A camera rolls inside a pair of upright rings, set with 60 mm between them; the pair tilts about a level axis through its centre. Design the ring, one part for both places, 50 a year. The pair carries 4 kg, at up to 2 g.

From the centre, M3 screws hold these: four roller axles at radius 142, at 45°, 135°, 225° and 315°; four standoffs at radius 147, at 68°, 112°, 248° and 292°; and the tilt blocks, 146 to each side and 9 above and below the axis. The rollers must be adjustable against what they carry.

The front ring holds the roll servo, its shaft 156 above the centre. Its case is 40.4 × 20, long side level, with its middle 10.1 to the left of the shaft; four M3 holes stand 49.5 × 10 apart round that middle. A gear 267 across turns inside. At the sides a tilt gear begins at 156, and overhead there is room to 190.

Everything bolts on from the front or the back, so the ring can be flat: 1.5 mm 6061 sheet, laser cut, its edges broken on both sides, then black anodised. One drawing serves both places; the rear ring just leaves its servo window empty.

The inner radius of 136 mm clears the turning gear by 2.5 mm. The outer radius of 154 stays 2 mm inside the tilt gear. The 18 mm band between them has 8 mm slots along its middle, which leave 5 mm on either side and save weight where bending stress is low. They stop short of every screw.

At the top a lug rises to 171 mm, with a window 0.6 mm larger than the servo's case and its four holes.

All screw holes are 3.4 mm. For the roller axles that play has a job: each can be moved about 0.2 mm and then clamped, so the rollers are set without shake.

The model, in build123d:

```python
"""Outer ring, drawn flat as seen from the front: Y is up. The rollers' screws have play in their holes, by which the rollers are set against what they carry."""

import math
from build123d import *

PLATE_T = 1.5
CLEAR = {2: 2.4, 3: 3.4, 4: 4.5, 5: 5.3}  # clearance holes
SERVO_L, SERVO_W, SERVO_MID = 40.4, 20, -10.1
SERVO_HOLES = [(SERVO_MID + x, y) for x in (-24.75, 24.75) for y in (-5, 5)]
RING_TEETH = 176
ROLL_TEETH = 32
ROLL_MODULE = 1.5
ROLL_CENTRES = (RING_TEETH + ROLL_TEETH) * ROLL_MODULE / 2
RING_R = 154
RING_IN = 136
RING_TIES = (68, 112, 248, 292)
RING_TIE_R = 147
TRUNNION_SCREW = (146, 9)
CAGE_R = 130
ROLLER_R = 12


def polar(radius, angle):
    return radius * math.cos(math.radians(angle)), radius * math.sin(math.radians(angle))


def rounded(points, radius=0):
    """A face through corners (x, y) or (x, y, radius)."""
    corners, edges = [], []
    for before, here, after in zip(points[-1:] + points[:-1], points, points[1:] + points[:1]):
        p, r = Vector(*here[:2]), here[2] if len(here) > 2 else radius
        a, b = (Vector(*before[:2]) - p).normalized(), (Vector(*after[:2]) - p).normalized()
        half = math.acos(max(-1, a.dot(b))) / 2
        if r and half < 1.56:
            run = r / math.tan(half)
            corners.append((p + a * run, p + (a + b).normalized() * (r / math.sin(half) - r), p + b * run))
        else:
            corners.append((p,))
    for corner, following in zip(corners, corners[1:] + corners[:1]):
        if len(corner) == 3:
            edges.append(Edge.make_three_point_arc(*corner))
        if (following[0] - corner[-1]).length > 1e-6:
            edges.append(Edge.make_line(corner[-1], following[0]))
    face = Face(Wire(edges))
    return face if face.normal_at().Z > 0 else -face


def arc_slot(radius, width, start, end, centre=(0, 0)):
    return Pos(centre) * SlotArc(Edge.make_circle(radius, start_angle=start, end_angle=end), width, mode=Mode.PRIVATE)


def screw_holes(spots, size=3):
    with Locations(*spots):
        Circle(CLEAR[size] / 2, mode=Mode.SUBTRACT)


def servo_window(x, y, angle, screws=True):
    with Locations(Location((x, y), angle)):
        with Locations((SERVO_MID, 0)):
            RectangleRounded(SERVO_L + 0.6, SERVO_W + 0.6, 1.5, mode=Mode.SUBTRACT)
        if screws:
            screw_holes(SERVO_HOLES)


ROLLERS = (45, 135, 225, 315)
RING_SCREWS = ([polar(CAGE_R + ROLLER_R, a) for a in ROLLERS] + [polar(RING_TIE_R, a) for a in RING_TIES]
               + [(i * TRUNNION_SCREW[0], k * TRUNNION_SCREW[1]) for i in (1, -1) for k in (1, -1)])

with BuildPart() as ring:
    with BuildSketch():
        Circle(RING_R)
        add(rounded([(-54, 140), (-40, ROLL_CENTRES + 15, 6), (20, ROLL_CENTRES + 15, 6), (34, 140)]))
        Circle(RING_IN, mode=Mode.SUBTRACT)
        spans = [(9, 22), (27, 40), (50, 63)]
        for a, b in [s for a, b in spans for s in ((a, b), (180 - b, 180 - a), (180 + a, 180 + b), (360 - b, 360 - a))] + [(253, 267), (273, 287)]:
            add(arc_slot((RING_R + RING_IN) / 2, 8, a, b), mode=Mode.SUBTRACT)
        servo_window(0, ROLL_CENTRES, 0)
        screw_holes(RING_SCREWS)
    extrude(amount=PLATE_T)

result = ring.part
```
